This part holds an FPV camera in the nose of a drone, lets the pilot set its angle, and softens the blow when the lens meets a wall at up to 25 N.

Sizes are from the tilt axis, with x aft and z up, in mm. The camera is 20 wide and 19.5 high; it reaches 11.4 forward and 9.8 back, and its lead leaves at the back. Each side has two M2 threads, 3.6 deep, on the axis and 6 above it. It must tilt from level to 30° up, set by hand, and stay there.

Above is a metal strip with its underside at z = 15 and two M2 holes at x = 12.8, y = ±12. The camera weighs 8 g. 2,000 a year; the shop moulds plastics but can't print soft ones.

To soften a blow the part should be rubbery, so it is moulded in TPU.

Two cheeks, 3.4 mm thick at the axis, hold the camera between them and hang from a 3 mm bridge under the strip. Each has a pivot hole and an arc slot of 6 mm radius. The slot spans 30°, so its ends stop the camera at level and at full tilt. Being soft, they give if forced. The four side screws squeeze the cheeks onto the camera, and friction keeps the angle.

The screw heads are partly sunk and leave a 2 mm web, so an M2 x 5 screw enters 3 of the 3.6 mm thread.

The bridge starts 6.4 mm behind the axis with its underside at z = 12, clear of the camera's turning corners. Posts 7 mm high take the strip's screws. The mould parts along the ridge of the cheeks, and two slides form the side openings.

CAD program (CadQuery, mm):

```python
"""Camera mount. Two cheeks on a bridge; four screws squeeze them onto the camera. Its origin is on the tilt axis."""

import math
import cadquery as cq

EQUATOR = 42.5  # height of the drone's middle plane above the floor
DRAFT = 1
M2_CLEAR = 2.2
BUMPER_RIB_HALF = 1
STRUT_T = 2.5
STRUT_UNDER = -BUMPER_RIB_HALF
STRUT_TOP = EQUATOR + STRUT_UNDER + STRUT_T
CAMERA_STRIP_X = -73
CAMERA_PAD_X = -0.7  # the mount's two screws, from other holes at the strip's ends
CAMERA_SCREW_Y = 12
CAMERA_AT = (-86.5, 0, 29)
CAMERA_W = 20
CAMERA_NOSE = 11.4
CAMERA_TILT = 30
CHEEK_T, CHEEK_SEAT, CHEEK_BORE = 3.4, 2, 4.4  # the heads of all four side screws are partly sunk
CHEEK_DRAFT = 0.5
MOUNT_TOP = STRUT_TOP - CAMERA_AT[2]
MOUNT_SCREW_X = CAMERA_STRIP_X + CAMERA_PAD_X - CAMERA_AT[0]
MOUNT_BACK = MOUNT_SCREW_X + 3.2
MOUNT_POST_H, MOUNT_POST_W, MOUNT_BRIDGE_T = 7, 4.8, 3
CHEEK_SHOULDER, CHEEK_NOSE, CHEEK_CHIN = 2, (-8, 4), -4.5
MOUNT_BRIDGE_FRONT = 6.4
LOCK_AT = 6  # a second screw runs in an arc slot whose ends stop the tilt


def lean(height, angle=DRAFT):
    return height * math.tan(math.radians(angle))


def polar(radius, angle):
    return radius * math.cos(math.radians(angle)), radius * math.sin(math.radians(angle))


CHEEK_RIDGE = [CHEEK_NOSE, (CHEEK_SHOULDER, MOUNT_TOP), (MOUNT_BACK, MOUNT_TOP)]


def cheek_openings(width, start):
    """The pivot hole and the arc slot of one cheek, drawn at start from the middle plane."""
    low, high = 90 - CAMERA_TILT, 90
    middle = (low + high) / 2
    near, far = LOCK_AT - width / 2, LOCK_AT + width / 2
    return (
        cq.Workplane("XZ", origin=(0, start, 0))
        .circle(width / 2)
        .moveTo(*polar(near, low))
        .threePointArc(polar(near, middle), polar(near, high))
        .tangentArcPoint(polar(far, high), relative=False)
        .threePointArc(polar(far, middle), polar(far, low))
        .tangentArcPoint(polar(near, low), relative=False)
        .close()
        .extrude(-CAMERA_W)
    )


post_under, post_front = MOUNT_TOP - MOUNT_POST_H, 2 * MOUNT_SCREW_X - MOUNT_BACK
inner = CAMERA_W / 2 - lean(MOUNT_TOP, CHEEK_DRAFT)
outer = CAMERA_W / 2 + CHEEK_T + lean(MOUNT_TOP, CHEEK_DRAFT)

side = (
    cq.Workplane("XZ")
    .polyline([
        *CHEEK_RIDGE[::-1],
        (CHEEK_NOSE[0] + 0.5, CHEEK_CHIN + 3),
        (CHEEK_NOSE[0] + 3.5, CHEEK_CHIN),
        (4, CHEEK_CHIN),
        (post_front - 1, post_under - 5),
        (post_front - 0.5, post_under),
        (MOUNT_BACK - 0.2, post_under),
    ])
    .close()
    .extrude(-CAMERA_W)
    .edges("|Y").edges("<Z")
    .fillet(2)
)

# the plan narrows downwards by the cheek's draft
plan = (
    cq.Workplane("XY", origin=(0, 0, MOUNT_TOP))
    .polyline([
        (-CAMERA_NOSE, inner),
        (MOUNT_BACK + 1, inner),
        (MOUNT_BACK + 1, inner + MOUNT_POST_W),
        (post_front, inner + MOUNT_POST_W),
        (post_front - 3, outer),
        (-CAMERA_NOSE, outer),
    ])
    .close()
    .val()
)
depth = MOUNT_TOP - CHEEK_CHIN + 1
plan_low = plan.offset2D(-lean(depth, CHEEK_DRAFT), "intersection")[0].translate(cq.Vector(0, 0, -depth))
drafted = cq.Workplane(obj=cq.Solid.makeLoft([plan, plan_low], True))

cheek = (
    side.intersect(drafted)
    .cut(cheek_openings(M2_CLEAR, 0))
    .cut(cheek_openings(CHEEK_BORE, CAMERA_W / 2 + CHEEK_SEAT))
)

# the bridge
under, slope = MOUNT_TOP - MOUNT_BRIDGE_T, 0.2 * MOUNT_BRIDGE_T / MOUNT_POST_H
bridge = (
    cq.Workplane("XZ")
    .polyline([
        (MOUNT_BRIDGE_FRONT, MOUNT_TOP),
        (MOUNT_BRIDGE_FRONT + slope, under),
        (MOUNT_BACK - slope, under),
        (MOUNT_BACK, MOUNT_TOP),
    ])
    .close()
    .extrude(CAMERA_SCREW_Y, both=True)
)

mount = bridge.union(cheek).union(cheek.mirror("XZ"))
screws = (
    cq.Workplane("XY", origin=(0, 0, MOUNT_TOP))
    .pushPoints([(MOUNT_SCREW_X, CAMERA_SCREW_Y), (MOUNT_SCREW_X, -CAMERA_SCREW_Y)])
    .circle(M2_CLEAR / 2)
    .extrude(-MOUNT_POST_H)
)

result = mount.cut(screws)
```
